This is the load surface of an indoor cart, 50 a year.

**Requirements**
- It covers a welded frame 1,010 x 500 mm and doesn't overhang it.
- Frame members support it across the full width, with gaps of at most 129 mm.
- It carries 300 kg spread over 850 x 340 mm.
- From its centre, eight M10 screws for lifting handles pass through at ±170.4 and ±479.6 mm along, ±218 mm across. Two M8 screws at ±479.6 mm on the centre line hold its ends.
- It must come off for access to wiring below.
- Crates are pushed about on it, and it is wiped with a damp cloth.

The frame does the carrying, so the deck only has to bridge 129 mm. The load is 2,940 N over 0.289 m², or 10.2 kPa. A strip across the widest gap sees 21 N mm per millimetre of width, and in 1.9 mm sheet that is 35 MPa.

I use 304 stainless because sliding crates would scrape paint off and damp would follow. The surface is polished, which makes it easy to wipe.

It stays a flat, laser-cut blank of 1,010 x 500 mm with 2 mm corner radii. Folded edges would add bends without being needed for strength. The handle holes are 11 mm and the end holes 9 mm, normal clearance for M10 and M8. That leaves 0.5 mm all round, and a frame a metre long can pull by more than that in welding. Its threaded holes must therefore be held in a jig to within 0.5 mm of their places, or the sheet won't drop over all ten. With ten screws out, it lifts off in one piece.

The part in build123d (millimetres):

```python
"""Deck."""

from build123d import *

CLEAR = {3: 3.4, 4: 4.5, 5: 5.5, 6: 6.6, 8: 9, 10: 11}  # ISO 273 medium
DECK_L = 1010
DECK_W = 500
DECK_T = 1.9
TUBE_W = 50.8
END_X = (DECK_L - TUBE_W) / 2
WHEEL_X = 325
BOLT_X, BOLT_Y = END_X - WHEEL_X, (218, 147)  # handle screws: either side of a handle's middle, and out from the centre line (147 isn't used here)
CROSS_X = WHEEL_X - BOLT_X
BEND_R = 2
SIDES = (-1, 1)


def four(x, y):
    return [(i * x, j * y) for i in SIDES for j in SIDES]


HANDLE_BOLTS = four(CROSS_X, BOLT_Y[0]) + four(END_X, BOLT_Y[0])
DECK_SCREWS = [(i * END_X, 0) for i in SIDES]

with BuildPart() as deck:
    with BuildSketch():
        RectangleRounded(DECK_L, DECK_W, BEND_R)
        with Locations(*HANDLE_BOLTS):
            Circle(CLEAR[10] / 2, mode=Mode.SUBTRACT)
        with Locations(*DECK_SCREWS):
            Circle(CLEAR[8] / 2, mode=Mode.SUBTRACT)
    extrude(amount=DECK_T)

result = deck.part
```
